The striking part of a combat robot: a vertical rotor that throws opponents upward. One a year, with mass tight.

- It turns at about 13,200 rpm, and at 15,070 rpm on a fresh pack. Tip speed must stay under 110 m/s.
- The whole rotor should store at least 500 J.
- The robot closes at 3.05 m/s, so it advances 13.9 mm per turn.
- Each hit presses it onto its shaft with 7,000 N.
- A 19.98 mm hub centres it. Four M4 screws on a 28 mm circle clamp it to a 38 mm flange.
- A 6 mm locking pin must pass through it, parallel to the axis and 30.6 mm out.
- It must run balanced together with its hub and shaft, whose keyways, key and clamp collars are lopsided.
- When the robot is upside down, the arena floor is 73 mm from the axis.

Tip speed caps the radius just under 70 mm. A tip at 63 mm runs at 99 m/s on a fresh pack and clears the floor by 10 mm.

There is one tooth, because two would halve the 13.9 mm of bite. It stands 13 mm above a 50 mm rim. Its tip leads its root by 2°, so it hooks rather than skids, and a 5 mm fillet eases the root. Opposite, a sector raised to 53 mm balances it.

The disc is cut from 12 mm wear steel, hard enough to keep an edge and tough enough not to shatter. The 20 mm bore is finished after cutting.

Mass near the axis stores little energy, so four windows open between radii of 19 and 37 mm. The locking pin passes through one of them. The spokes are 8.5 mm wide: 7,000 N down one alone is 69 MPa. Window corners have 2.5 mm radii.

CAD program (CadQuery, mm):

```python
"""Disc. One tooth; the raised sector opposite balances it, the keyways, the key and the collars. It turns anticlockwise about z."""

import math
import cadquery as cq

M4_CLEAR = 4.5
LEAD_IN = 0.4
DISC_T, DISC_R, DISC_RIM_R, DISC_HUB_R, SPOKES, SPOKE, WINDOW_CORNER = 12, 50, 37, 19, 4, 8.5, 2.5
WEIGHT_R, WEIGHT_FROM, WEIGHT_TO, WEIGHT_RAMP = 53, -55, 30, 16  # the tooth's counterweight
TOOTH_R, TOOTH_AT, TOOTH_RAMP, TOOTH_RAKE, TOOTH_MID_R = 63, 180, 42, 2, 55.2
HUB_D = 20
ROTOR_PCD, ROTOR_SCREWS = 28, 4


def polar(radius, angle, centre=(0, 0)):
    return centre[0] + radius * math.cos(math.radians(angle)), centre[1] + radius * math.sin(math.radians(angle))


ROTOR_HOLES = [polar(ROTOR_PCD / 2, 45 + 360 * k / ROTOR_SCREWS) for k in range(ROTOR_SCREWS)]

ramp_in, ramp_out, tooth_foot = WEIGHT_FROM - WEIGHT_RAMP, WEIGHT_TO + WEIGHT_RAMP, TOOTH_AT - TOOTH_RAMP
tooth_root = polar(DISC_R, TOOTH_AT - TOOTH_RAKE)

spokes = (
    cq.Workplane("XY")
    .polarArray(DISC_RIM_R, 0, 360, SPOKES)
    .rect(DISC_R, SPOKE)
    .extrude(DISC_T)
)
windows = (
    cq.Workplane("XY")
    .circle(DISC_RIM_R)
    .circle(DISC_HUB_R)
    .extrude(DISC_T)
    .cut(spokes)
    .edges("|Z")
    .fillet(WINDOW_CORNER)
)

disc = (
    cq.Workplane("XY")
    .moveTo(*polar(DISC_R, ramp_in))
    .lineTo(*polar(WEIGHT_R, WEIGHT_FROM))
    .threePointArc(polar(WEIGHT_R, (WEIGHT_FROM + WEIGHT_TO) / 2), polar(WEIGHT_R, WEIGHT_TO))
    .lineTo(*polar(DISC_R, ramp_out))
    .threePointArc(polar(DISC_R, (ramp_out + tooth_foot) / 2), polar(DISC_R, tooth_foot))
    .threePointArc(polar(TOOTH_MID_R, TOOTH_AT - TOOTH_RAMP / 2), polar(TOOTH_R, TOOTH_AT))
    .lineTo(*tooth_root)
    .threePointArc(polar(DISC_R, (TOOTH_AT - TOOTH_RAKE + 360 + ramp_in) / 2), polar(DISC_R, ramp_in))
    .close()
    .extrude(DISC_T)
    .edges("|Z")
    .edges(cq.selectors.NearestToPointSelector((*tooth_root, DISC_T / 2)))
    .fillet(2 * WINDOW_CORNER)
    .cut(windows)
    .faces(">Z")
    .workplane(origin=(0, 0, DISC_T))
    .hole(HUB_D)
    .pushPoints(ROTOR_HOLES)
    .hole(M4_CLEAR)
    .faces(">Z")
    .edges("%CIRCLE")
    .filter(lambda e: abs(e.radius() - HUB_D / 2) < 0.01)
    .chamfer(LEAD_IN)
)

result = disc
```
